The first link of a SCARA robot joins two gears, 315 mm apart on upright axes. Heights count from its underside. The shoulder's gear and its flange, 115 across, come up from below; the output face is at 46, with an 85 pilot and twelve M4 on a 77 circle. The fixed neck below is 113 across and ends at 2. The elbow's gear comes down to 69, with a 70 pilot and twelve M3 on a 62 circle. The next link passes at 82, its cover at 77 and the heads of the cover's screws at 75.3. Discs of 104, with four M3 on a 97 circle, close the screw wells. Past ±115° the link pushes with 13 kN on a fixed buffer, 32 across, whose axis runs 24 below it and 80 from the shoulder axis. An M10 bolt 64 from the elbow axis, towards the shoulder, takes 8 kN sideways. Round its head lies a rubber sleeve, 48 to 80 from that axis and 26° to each side. A second M10 bolt, under the next link and also 64 out, runs against the sleeve's ends; its head comes down to 71.5. Beyond the elbow hang 15 kg; 300 a year.

Two gear seats, a light beam and a strong stop lug in one piece suggest a casting. At 300 a year I choose sand casting in A356, with T6 for the lug, and mill the seats from both sides.

The link is 73 mm high, which leaves 9 under the next one, 4 under its cover and 2.3 under the cover's screws. Its ends are 130 and 113 across, and the beam between them narrows from 100 to 90. Its roof is 6 mm thick in the shoulder's half and under the elbow's stop groove, and 9 in the rest of the elbow's half. Below that it is open, with 5.5 mm walls and 4.5 mm ribs, so one core forms every pocket with draft.

A skirt of 118 bore surrounds the shoulder gear and runs 2.5 mm clear of the neck and 1.5 of the flange. Both gears bolt to hubs 11 mm thick.

The stop lug reaches 40 mm down, as far as the buffer's lower edge. It widens outward at 35° a side, so that its flank stands square to the buffer about half way through the squeeze. A boss carries its load up to both walls. The elbow's stop bolt and its sleeve stand in a 3 mm deep arc groove, and the next link's bolt runs 1.5 above the groove's floor.

CAD program (CadQuery, mm):

```python
"""Inner arm."""

import math
import cadquery as cq

INNER_LINK = 315
INNER_Z = 372
OUTER_Z = 454
PITCH = {3: 0.5, 4: 0.7, 5: 0.8, 6: 1, 8: 1.25, 10: 1.5}
CLEAR = {3: 3.4, 4: 4.5, 5: 5.5, 6: 6.6, 10: 11}
LEAD_IN = 0.5
SEAT_LEAD = 0.3
STOCK, DRAFT, POCKET_DRAFT, CAST_FILLET = 2.5, 1, 1.5, 3
CENTRE = [(0, 0)]


def ring_of(circle, count, start=0, about=(0, 0)):
    """Points evenly spaced on a pitch circle."""
    turns = [math.radians(start + 360 * k / count) for k in range(count)]
    return [(about[0] + circle / 2 * math.cos(t), about[1] + circle / 2 * math.sin(t)) for t in turns]


def shifted(points, by):
    return [(x + by, y) for x, y in points]


SHOULDER_GEAR = dict(output=85, output_circle=77, height=34, screw=4, plate=10)
ELBOW_GEAR = dict(output=70, output_circle=62, height=29, screw=3, plate=10)
GEAR_SCREWS = 12
NECK_TOP = 374
INNER_H, SHOULDER_R, ELBOW_R, BEAM_W, BEAM_BLEND, INNER_EDGE = 73, 65, 56.5, (100, 90), 50, 4
INNER_WALL, INNER_ROOF, INNER_RIB = 5.5, 6, 4.5
SKIRT_D, HUB_T, WELL_D, ELBOW_WELL_D, ELBOW_SEAT_D, PILOT_H = 118, 11, 87, 88, 76, 3
CAP_D, CAP_T, CAP_PLAY, CAP_LAND, CAP_SCREWS = 104, 1.5, 0.6, 3, ring_of(97, 4, 45)
STOP_LUG_X, STOP_LUG_NARROW, STOP_LUG_H, STOP_LUG_R, STOP_LUG_ROOT, STOP_LUG_RIM = (66, 104), 19, 40, 3, 2, 4
STOP_LUG_FLANK = 35  # square to the buffer when that is half way in
ELBOW_STOP_R = 64
STOP_BOLT = 10
STOP_BOLT_L = 20
SLEEVE_R = (48, 80)
TRACK_W, TRACK_ANGLE, TRACK_DEPTH, STOP_BOSS_D = 32.6, 48, 3, 22
ELBOW_STOP, TRACK_Z = [(INNER_LINK - ELBOW_STOP_R, 0)], INNER_H - TRACK_DEPTH
STOP_THREAD_L, CAP_THREAD_L = STOP_BOLT_L + 2.5, 8
SHOULDER_GEAR_Z = NECK_TOP + SHOULDER_GEAR["plate"]
SHOULDER_FACE = SHOULDER_GEAR_Z + SHOULDER_GEAR["height"] - INNER_Z
GEAR_SEAT_Z = 26
ELBOW_GEAR_Z = GEAR_SEAT_Z - ELBOW_GEAR["plate"]
ELBOW_FACE = OUTER_Z + ELBOW_GEAR_Z - ELBOW_GEAR["height"] - INNER_Z


def bored(points, d, start, end, lead=0.0):
    """Round holes from height start to height end, with a lead-in at the start."""
    holes = cq.Workplane(origin=(0, 0, start)).pushPoints(points).circle(d / 2).extrude(end - start)
    if lead:
        for x, y in points:
            cone = cq.Solid.makeCone(d / 2 + lead, d / 2, lead, cq.Vector(x, y, start), cq.Vector(0, 0, end - start))
            holes = holes.union(cq.Workplane(obj=cone))
    return holes


def tapped(points, size, start, end):
    """Blind threads from start to end, drilled two pitches deeper."""
    drilled = end + math.copysign(2 * PITCH[size], end - start)
    return bored(points, size, start, end).union(bored(points, size - PITCH[size], end, drilled))


def lean(height, degrees=DRAFT):
    return height * math.tan(math.radians(degrees))


def beam_plan(inset=0):
    near, far = BEAM_W[0] / 2 - inset, BEAM_W[1] / 2 - inset
    return [(0, -near), (INNER_LINK, -far), (INNER_LINK, far), (0, near), (0, -near)]


def stop_lug_plan(more=0.0):
    """The shoulder's stop lug, widening outward"""
    inner, outer = STOP_LUG_X[0] - more, STOP_LUG_X[1] + more
    narrow = STOP_LUG_NARROW / 2 - lean(more, STOP_LUG_FLANK) + more / math.cos(math.radians(STOP_LUG_FLANK))
    wide = narrow + lean(outer - inner, STOP_LUG_FLANK)
    return [(inner, -narrow), (outer, -wide), (outer, wide), (inner, narrow), (inner, -narrow)]


def track_plan():
    """The groove in which the elbow's stop sleeve lies and the outer arm's bolt runs"""
    middle = sum(SLEEVE_R) / 2

    def at(r, degrees):
        turn = math.radians(degrees)
        return INNER_LINK + r * math.cos(turn), r * math.sin(turn)

    inner, outer = middle - TRACK_W / 2, middle + TRACK_W / 2
    first, last = 180 - TRACK_ANGLE, 180 + TRACK_ANGLE
    return (
        cq.Workplane(origin=(0, 0, TRACK_Z))
        .moveTo(*at(outer, first))
        .threePointArc(at(outer, 180), at(outer, last))
        .tangentArcPoint(at(inner, last), relative=False)
        .threePointArc(at(inner, 180), at(inner, first))
        .tangentArcPoint(at(outer, first), relative=False)
        .close()
    )


def rib_pockets():
    """Six pockets between the walls, a long rib, a cross rib and the stop lug's boss, which reaches both walls"""
    stop_x = ELBOW_STOP[0][0]
    # The stop boss runs smoothly from its round end into its sides.
    smooth = cq.selectors.BoxSelector((stop_x - 1, -STOP_BOSS_D, -1), (stop_x + 1, STOP_BOSS_D, 1))
    return (
        cq.Sketch()
        .polygon(beam_plan(INNER_WALL))
        .circle(SHOULDER_R, mode="s")
        .polygon(stop_lug_plan(STOP_LUG_RIM), mode="s")
        .push([(INNER_LINK, 0)])
        .circle(CAP_D / 2 + CAP_LAND, mode="s")
        .reset()
        .push([(stop_x + STOP_BOSS_D / 2, 0)])
        .slot(STOP_BOSS_D, STOP_BOSS_D, mode="s")
        .reset()
        .push([(INNER_LINK / 2, 0)])
        .rect(INNER_LINK, INNER_RIB, mode="s")
        .rect(INNER_RIB, BEAM_W[0], mode="s")
        .reset()
        .clean()
        .vertices(-smooth)
        .fillet(6)
        .reset()
    )


def inner_arm_plan():
    # The corners where the beam runs into the two round ends
    joints = cq.selectors.BoxSelector((0, -BEAM_W[0], -1), (INNER_LINK, BEAM_W[0], 1))
    return (
        cq.Sketch()
        .polygon(beam_plan())
        .circle(SHOULDER_R)
        .push([(INNER_LINK, 0)])
        .circle(ELBOW_R)
        .reset()
        .clean()
        .vertices(joints)
        .fillet(BEAM_BLEND)
        .reset()
    )


def cast_room(face, start, end, taper):
    """A drafted hollow with a filleted floor."""
    room = cq.Solid.extrudeLinear(face.moved(cq.Location((0, 0, start))), cq.Vector(0, 0, end - start), taper=taper)
    return cq.Workplane(obj=room).faces(">Z").edges().fillet(CAST_FILLET)


def cast_well(at, r, start, end):
    """A round, drafted hollow with a filleted floor."""
    depth = abs(end - start)
    well = cq.Solid.makeCone(r, r - lean(depth, POCKET_DRAFT), depth, cq.Vector(*at, start), cq.Vector(0, 0, end - start))
    return cq.Workplane(obj=well).edges(cq.selectors.RadiusNthSelector(0)).fillet(CAST_FILLET)


def inner_arm_outside():
    """The casting's skin, with stock under it and in the well over the shoulder."""
    return (
        cq.Workplane(origin=(0, 0, -STOCK))
        .placeSketch(inner_arm_plan())
        .extrude(INNER_H + STOCK, taper=DRAFT)
        .faces(">Z")
        .edges()
        .fillet(INNER_EDGE)
        .cut(cast_well((0, 0), WELL_D / 2 - STOCK, INNER_H, SHOULDER_FACE + HUB_T + STOCK))
    )


def inner_arm_rooms():
    """The core: the pockets between the ribs, and the hollows under both hubs"""
    rooms = cast_well((0, 0), SKIRT_D / 2 - STOCK, -STOCK, SHOULDER_FACE - PILOT_H - STOCK)
    rooms = rooms.union(cast_well((INNER_LINK, 0), ELBOW_WELL_D / 2, -STOCK, ELBOW_FACE - HUB_T - STOCK))
    for face in rib_pockets():
        under_track = face.Center().x > INNER_LINK / 2  # the roof keeps its thickness under the stop's groove
        rooms = rooms.union(cast_room(face, -STOCK, (TRACK_Z if under_track else INNER_H) - INNER_ROOF, POCKET_DRAFT))
    return rooms


elbow = [(INNER_LINK, 0)]
arm = inner_arm_outside().cut(inner_arm_rooms())
arm = arm.copyWorkplane(cq.Workplane("XY")).split(keepTop=True)

lug = (
    cq.Workplane("XY")
    .placeSketch(cq.Sketch().polygon(stop_lug_plan()).vertices().fillet(STOP_LUG_R).reset())
    .extrude(-STOP_LUG_H)
)
arm = (
    arm.union(lug)
    .edges()
    .filter(lambda e: abs(e.Center().z) < 1e-3 and e.distance(lug.val()) < 0.1)
    .fillet(STOP_LUG_ROOT)
)

# The shoulder: skirt, pilot for the circular spline, and the well for its screws under a cap.
arm = (
    arm.cut(bored(CENTRE, SKIRT_D, 0, SHOULDER_FACE - PILOT_H, LEAD_IN))
    .cut(bored(CENTRE, SHOULDER_GEAR["output"], SHOULDER_FACE - PILOT_H, SHOULDER_FACE, LEAD_IN))
    .cut(bored(CENTRE, WELL_D, INNER_H, SHOULDER_FACE + HUB_T))
    .cut(bored(CENTRE, CAP_D + CAP_PLAY, INNER_H, INNER_H - CAP_T, SEAT_LEAD))
    .cut(bored(ring_of(SHOULDER_GEAR["output_circle"], GEAR_SCREWS), CLEAR[SHOULDER_GEAR["screw"]], SHOULDER_FACE, SHOULDER_FACE + HUB_T))
    .cut(tapped(CAP_SCREWS, 3, INNER_H - CAP_T, INNER_H - CAP_T - CAP_THREAD_L))
)

# The elbow: the same, upside down.
arm = (
    arm.cut(bored(elbow, ELBOW_GEAR["output"], INNER_H, ELBOW_FACE, LEAD_IN))
    .cut(bored(elbow, ELBOW_SEAT_D, 0, ELBOW_FACE - HUB_T))
    .cut(bored(elbow, CAP_D + CAP_PLAY, 0, CAP_T, SEAT_LEAD))
    .cut(bored(ring_of(ELBOW_GEAR["output_circle"], GEAR_SCREWS, 0, elbow[0]), CLEAR[ELBOW_GEAR["screw"]], ELBOW_FACE, ELBOW_FACE - HUB_T))
    .cut(tapped(shifted(CAP_SCREWS, INNER_LINK), 3, CAP_T, CAP_T + CAP_THREAD_L))
    .cut(track_plan().extrude(TRACK_DEPTH))
    .cut(tapped(ELBOW_STOP, STOP_BOLT, TRACK_Z, TRACK_Z - STOP_THREAD_L))
)

result = arm
```
